- Left upright of a lifting carriage; it links the carriage's welded frame to its guide blocks and chain.
- Datum: z from the carriage's top face, y back from the rail's centre line.
- Outer side: two rail blocks at y 0, z 27 and 227, each with four M5 threads, 6 mm deep, 32 mm apart along y and 36 mm along z. A 1.5 mm shim lies between.
- Inner side: the frame's cross tube, y -30 to 30, z -88 to -8, and a sensor with M4 screws at y -35, z 38 and 68.
- Chain anchor: M6 screws at y -20, z 106, 128 and 150. Its keeper is held on the front edge by M5 screws at z 117 and 139. The chain pulls with up to 1,950 N.
- A stop plate is welded on top.
- An inductive switch on the base stands 2.5 mm behind the rear edge, which lies at y 43. It senses this upright, not the stop plate, over the last 100 mm of the way down, where the lift must creep. With the carriage at the bottom, the switch's middle is at z 4.5.
- With the fork out sideways, 165 N m bends this part toward or away from the rail.
- 100 a year.

The sideways fork sets the thickness, since it bends the plate about its weak axis. Across the lower block's holes 73 mm of width remain, and with 18 mm of thickness 165 N m gives 42 MPa. Bending in the plane of the plate is far easier on it.

It is a plain S235 plate, 84 x 363 mm, laser-cut and welded to the cross tube. It runs down past the tube for a full weld, and 40 mm above the upper block's middle. The lower end, at z -96, also sets where creeping begins: it reaches the switch's middle 96 + 4.5 = 100.5 mm before the bottom, so it must not be cut shorter.

Welding pulls the plate out of true, and two blocks on one rail need a common plane. The outer face is therefore milled afterwards, to leave 18 mm. An M5 x 25 screw then passes plate and shim and enters the block by 5.5 mm of its 6.

The holes for blocks and chain anchor go right through. Those for sensor and keeper are blind threads, with the keeper's in the front edge.

CAD program (build123d, mm):

```python
"""Left slider.

z 0 is the carriage's top face. The rail's centre line lies at y 55 here, so y is 55 more than in the brief.
x 0 is the middle of the plate's thickness, and the outer face looks toward -x.
"""

import math
from build123d import *

COLUMN_X = 320
COLUMN_W = 40
MAST_Y = 55
COLUMN_IN = COLUMN_X - COLUMN_W / 2
PITCH = 12.7
SHAFT_Z = 95
RAIL_SEAT_DEPTH = 0.5
RAIL_X = COLUMN_IN + RAIL_SEAT_DEPTH  # the left rail is set to a straightedge, and the right one to it by running the carriage
BLOCK_H = 30
BLOCK_HOLES = (16, 18)
SHIM_T = 1.5  # between block and slider, slid in once the carriage stands between the blocks
MOVING_RUN_Y = 99
MOVING_END_Z = 1436
TROUGH_T = 2
CARRIAGE_Z = 1288
CARRIAGE_H = 94
SLIDER_X, SLIDER_T, SLIDER_Y, SLIDER_TOP = RAIL_X - BLOCK_H - SHIM_T, 18, (14, 98), 267
SLIDER_IN, KEEPER_X = SLIDER_X - SLIDER_T, SLIDER_X - 5
BLOCK_Z = (27, 227)
COMB_Z = SHAFT_Z + 104 * PITCH - CARRIAGE_Z
KEEPER_T = 4
CABLE_BAR_Y = -245
CABLE_BAR_T = 5
CLAMP_H = 15
CLAMP_SCREW_X = 20
DOWN_THE_SLIDER, UNDER_THE_RING = (170, 75), 159  # heights and x of the cable clamps, which sit elsewhere on the carriage and cut no holes in this part
THREAD = {3: (0.5, 3.4), 4: (0.7, 4.5), 5: (0.8, 5.5), 6: (1, 6.6), 8: (1.25, 9), 10: (1.5, 11)}
UP, DOWN, LEFT, RIGHT, FORE, AFT = (0, 0, 1), (0, 0, -1), (-1, 0, 0), (1, 0, 0), (0, -1, 0), (0, 1, 0)
SIDES = (-1, 1)
HERE = Location()
CUT = Mode.SUBTRACT


def facing(point, way, x=None):
    """A place at point whose z points that way."""
    return Location(Plane(point, x_dir=x, z_dir=way))


def corners(u, v):
    return [(a * u, b * v) for a in SIDES for b in SIDES]


CARRIAGE = Pos(0, 0, CARRIAGE_Z)
BLOCK_AT = [facing((s * RAIL_X, MAST_Y, CARRIAGE_Z + z), (-s, 0, 0), UP) for s in SIDES for z in BLOCK_Z]
SLIDER_AT = [CARRIAGE * Pos(s * (SLIDER_X - SLIDER_T / 2), 0, 0) for s in SIDES]
CABLE_CLAMP_AT = [CARRIAGE * facing((SLIDER_IN, MAST_Y, z), LEFT, FORE)
    for z in DOWN_THE_SLIDER] + [CARRIAGE * Pos(UNDER_THE_RING, CABLE_BAR_Y, CABLE_BAR_T - CARRIAGE_H)]
KEEPER_AT = [CARRIAGE * Pos(s * KEEPER_X, SLIDER_Y[0], COMB_Z) * Rot(0, turn, 0) for s, turn in ((-1, 180), (1, 0))]
HEIGHT_SENSOR_AT = CARRIAGE * facing((-SLIDER_IN, 20, 53), RIGHT, UP)


class Screws:
    """Like screws: where their heads bear and which way they point, at each of the places "on" (or on both sides, if paired)."""

    sets = []

    def __init__(self, kind, points, way, on=(HERE,), paired=False, body="base"):
        flips = SIDES if paired else (1,)
        self.enlist(kind, [[place * facing((s * x, y, z), (-s * way[0], -way[1], -way[2])) for x, y, z in points] for place in on for s in flips], body)

    def enlist(self, kind, rows, body):
        self.kind, self.rows = kind, rows
        self.size, self.length = (int(n) for n in kind.split(" M")[1].split("x"))
        self.spots = [spot for row in rows for spot in row]
        first = 1 + sum(len(other.spots) for other in self.sets if other.kind == kind)
        self.names = [[f"{kind}-{first + r * len(row) + k}" for k in range(len(row))] for r, row in enumerate(rows)]
        self.bodies = [body] * len(rows) if isinstance(body, str) else body
        self.sets.append(self)

    def seen_from(self, place):
        return [place.inverse() * spot for spot in self.spots]


def at_level(points, z):
    return [(x, y, z) for x, y in points]


BLOCK_SCREWS = Screws("Cap screw M5x25", at_level(corners(*BLOCK_HOLES[::-1]), BLOCK_H + SHIM_T + SLIDER_T), DOWN, BLOCK_AT, body="carriage")
COMB_SCREWS = Screws("Cap screw M6x35", [(SLIDER_IN, 35, COMB_Z + z) for z in (-22, 0, 22)], RIGHT, [CARRIAGE], paired=True, body="carriage")
KEEPER_SCREWS = Screws("Cap screw M5x12", [(0, -KEEPER_T, s * 11) for s in SIDES], AFT, KEEPER_AT, body="carriage")
CHAIN_BRACKET_SCREWS = Screws("Button screw M5x10", [(SLIDER_IN - TROUGH_T, MOVING_RUN_Y - 23, MOVING_END_Z - CARRIAGE_Z + z) for z in (-30, -10)], RIGHT,
    [CARRIAGE], body="carriage")
HEIGHT_SENSOR_SCREWS = Screws("Cap screw M4x20", [(s * 15, 0, 12) for s in SIDES], DOWN, [HEIGHT_SENSOR_AT], body="carriage")
CABLE_CLAMP_SCREWS = Screws("Cap screw M4x20", [(s * CLAMP_SCREW_X, 0, CLAMP_H) for s in SIDES], DOWN, CABLE_CLAMP_AT, body="carriage")


def side_plane(x):
    return Plane.YZ.offset(x)


def rounding(before, corner, after, radius):
    """Start, middle and end of the arc that rounds a corner."""
    u, v = (before - corner).normalized(), (after - corner).normalized()
    half = math.radians(u.get_angle(v)) / 2
    return [corner + u * (radius / math.tan(half)), corner + (u + v).normalized() * (radius / math.sin(half) - radius), corner + v * (radius / math.tan(half))]


def outline(plane, points):
    """A sketch through points (u, v); (u, v, radius) rounds that corner."""
    flat = [Vector(p[0], p[1]) for p in points]
    runs = [rounding(flat[k - 1], flat[k], flat[(k + 1) % len(flat)], p[2]) if len(p) > 2 else [flat[k]] for k, p in enumerate(points)]
    with BuildSketch(plane) as sketch:
        with BuildLine():
            for run, following in zip(runs, runs[1:] + runs[:1]):
                if len(run) > 1:
                    ThreePointArc(*run)
                if (following[0] - run[-1]).length > 1e-6:
                    Line(run[-1], following[0])
        make_face()
    return sketch.sketch


def plate(plane, points, thickness, mode=Mode.ADD):
    extrude(outline(plane, points), amount=thickness, dir=plane.z_dir, mode=mode)


def oblong(u0, u1, v0, v1, radius=None):
    return [(u, v, radius) if radius else (u, v) for u, v in ((u0, v0), (u1, v0), (u1, v1), (u0, v1))]


def boss(d, z0, z1, places=(HERE,), mode=Mode.ADD):
    with Locations(*[place * Pos(0, 0, (z0 + z1) / 2) for place in places]):
        Cylinder(d / 2, abs(z1 - z0), mode=mode)


def bore(d, z0, z1, places=(HERE,)):
    boss(d, z0, z1, places, CUT)


def clearance_holes(*sets, at=HERE):
    for screws in sets:
        bore(THREAD[screws.size][1], -screws.length, 0, screws.seen_from(at))


def blind_threads(size, length, places):
    """Tapped two pitches past length, and drilled three more."""
    pitch = THREAD[size][0]
    core, floor = size - pitch, -length - 5 * pitch
    bore(size, -length - 2 * pitch, 0, places)
    bore(core, floor, 0, places)
    with Locations(*[place * Pos(0, 0, floor) for place in places]):
        Cone(0, core / 2, 0.3 * core, align=(Align.CENTER, Align.CENTER, Align.MAX), mode=CUT)


def blind_tapped_holes(*sets, at=HERE, travel=0):
    for screws in sets:
        blind_threads(screws.size, screws.length + travel, screws.seen_from(at))


side = -1

at = SLIDER_AT[side > 0]
with BuildPart() as slider:
    plate(side_plane(-SLIDER_T / 2), oblong(*SLIDER_Y, -CARRIAGE_H - 2, SLIDER_TOP, 6), SLIDER_T)
    clearance_holes(BLOCK_SCREWS, COMB_SCREWS, at=at)
    blind_tapped_holes(HEIGHT_SENSOR_SCREWS, CHAIN_BRACKET_SCREWS, CABLE_CLAMP_SCREWS, KEEPER_SCREWS, at=at)

result = slider.part
```
